- Job: edges the payload opening in a drone's belly and holds its removable cover.
- Datum: centre of the opening, on the belly's surface; x across, y aft. The belly is curved and rises about 8 mm at x ±66.
- Foam body: recess 132.2 × 124.2 mm, 2.6 deep, corner radius 4. Inside it the foam is open over 112 × 104.
- Cover: 111.4 × 103.4, 1.45 thick, to lie flush with the frame. Two 2.2 × 9.5 mm tapping screws hold it at x 0, y ±47.5.
- Above: a plate lies 9.8 mm over the belly's surface at the rear screw, and more at the front one. Two payload straps, 20 wide and 1.2 thick, run across under the plate and against it, centred at y -40 and 46.
- A camera looks out through the opening, with a lens up to 45 mm across, centred at x 0, y 4.
- Load: the cover's weight and hand pressure. Outdoors, in sun and on grass.
- 400 a year.

The cover must come off again, and foam cannot hold a screw, so the frame gives it a hard seat. I mould it in ASA, which stands sunlight unpainted. The tool parts along the curve of the belly.

The frame is 132 × 124 mm, leaving 0.1 a side for glue, and 3 mm thick. It fills the 2.6 recess and stands 0.4 proud. Inside a 10 mm border the outer face steps in by 1.5, which leaves a ledge 9 wide and 1.5 thick. The cover lies on this ledge, nearly flush, with 0.3 mm of play all round.

Two 5.4 mm bosses with 1.8 mm pilot holes rise from the ledge, because 1.5 mm alone would give a tapping screw hardly any thread. The rear boss ends 7.1 mm above the belly's surface, under the plate. The rear payload strap hangs down to 8.6 mm there, which leaves 1.5 mm free. Bosses 2 mm longer would house the 9.5 mm screws, but the rear one would dig 0.5 mm into the strap. In these bosses the points of 9.5 mm screws would stand out by 1.5 mm, and the rear one would touch the strap. So I ask the cover's designer for 2.2 × 6.5 mm screws instead. These still reach 4.4 mm into ledge and boss, and their points stay inside. The clear opening is 94 × 86, well outside the lens.

CAD program (FreeCAD, mm):

```python
"""Belly frame, drawn where it stands in the drone: x across, y aft, z up from the ground.

The centre of the opening, on the belly's surface, is at (0, 462, 108.4).
"""

import math
import FreeCAD as App
import Part
from FreeCAD import Vector

BODY = [(170, 83, 107, 239, 165, 3, 3.6), (260, 86, 106, 248, 168, 3, 3.6), (350, 87, 106, 253, 172, 3, 3.6),
        (450, 87, 108, 255, 176, 3, 3.6), (560, 85, 115, 252, 182, 3, 3.6), (640, 79, 122, 247, 186, 3, 3.4),
        (720, 67, 130, 243, 189, 3, 3.2), (800, 55, 138, 238, 191, 3, 3.2), (880, 44, 146, 233, 192, 3, 3.2),
        (960, 37, 155, 229, 193, 3, 3.2), (1050, 31, 164, 225, 195, 3.3, 3.4), (1145, 28, 168, 223, 196, 4, 4)]
BELLY_Y, BELLY_W, BELLY_L, BELLY_BORDER, BELLY_LEDGE, BELLY_T = 462, 132, 124, 10, 9, 1.5
PROUD = 0.4
DRAFT = math.tan(math.radians(1))
PILOT_D = 1.8


def rod(a, b, d):
    way = b - a
    return Part.makeCylinder(d / 2, way.Length, a, way)


def pin(a, b, d):
    """A moulded peg or boss of diameter d at a, with draft toward b."""
    way = b - a
    return Part.makeCone(d / 2, d / 2 - DRAFT * way.Length, way.Length, a, way)


def faired(rows, count, sizes=4):
    """Rows at even steps, on curves that pass through the given ones and never overshoot them."""
    pairs = list(zip(rows, rows[1:]))
    steps = [math.hypot(b[0] - a[0], max(abs(v - u) for u, v in zip(a[1:sizes], b[1:sizes]))) for a, b in pairs]
    rates = [[(v - u) / h for u, v in zip(a, b)] for (a, b), h in zip(pairs, steps)]
    slopes = [rates[0], *([2 * p * q / (p + q) if p * q > 0 else 0 for p, q in zip(a, b)] for a, b in zip(rates, rates[1:])), rates[-1]]
    out = []
    for i in range(count):
        s, k = i * sum(steps) / (count - 1), 0
        while k < len(steps) - 1 and s > steps[k]:
            s, k = s - steps[k], k + 1
        t, h = s / steps[k], steps[k]
        out.append([(1 + 2 * t) * (1 - t) ** 2 * a + t * (1 - t) ** 2 * h * p + t * t * (3 - 2 * t) * b + t * t * (t - 1) * h * q
                    for a, b, p, q in zip(rows[k], rows[k + 1], slopes[k], slopes[k + 1])])
    return out


def hoop(y, half, low, high, mid, above, below, inset=0):
    """A section of the fuselage: a full oval across y."""
    points = []
    for k in range(32):
        c, s = -math.cos(k * math.pi / 16), -math.sin(k * math.pi / 16)
        n, height = (above, high - mid) if s > 0 else (below, mid - low)
        r = (abs(c) ** n + abs(s) ** n) ** (-1 / n)
        points.append(Vector(r * c * (half - inset), y, mid + r * s * (height - inset)))
    curve = Part.BSplineCurve()
    curve.interpolate(Points=points, PeriodicFlag=True, Parameters=[float(k) for k in range(33)])
    return Part.Wire([curve.toShape()])


def hull(rows, count, inset=0):
    return Part.makeLoft([hoop(*row, inset) for row in faired(rows, count)], True, False, False, 8)


def station(y):
    """The fuselage's row at y."""
    return [y, *min(faired(BODY, 976), key=lambda row: abs(row[0] - y))[1:]]


def body_skin(inset=0):
    return hull(BODY, 21, inset)


def belly_prism(less=0):
    box = Part.makeBox(BELLY_W - 2 * less, BELLY_L - 2 * less, 40,
                       Vector(less - BELLY_W / 2, BELLY_Y + less - BELLY_L / 2, 95))
    return box.makeFillet(4, [e for e in box.Edges if e.BoundBox.ZLength > 1])


def belly_screws():
    """Where the cover's two screws bear."""
    reach = BELLY_L / 2 - BELLY_BORDER - BELLY_LEDGE / 2
    return [(0, y, round(station(y)[2] - PROUD - 0.6, 1)) for y in (BELLY_Y - reach, BELLY_Y + reach)]


frame = body_skin(-PROUD).common(belly_prism())
frame = frame.cut(body_skin(2 * BELLY_T - PROUD))
frame = frame.cut(belly_prism(BELLY_BORDER).cut(body_skin(BELLY_T - PROUD)))
frame = frame.cut(belly_prism(BELLY_BORDER + BELLY_LEDGE))
for x, y, z in belly_screws():
    # for screws 6.5 long; it stays clear of the payload strap
    frame = frame.fuse(pin(Vector(x, y, z + 2.8), Vector(x, y, z + 8), 5.4)).removeSplitter()
    frame = frame.cut(rod(Vector(x, y, z), Vector(x, y, z + 9), PILOT_D))

result = frame
Part.show(result)
```
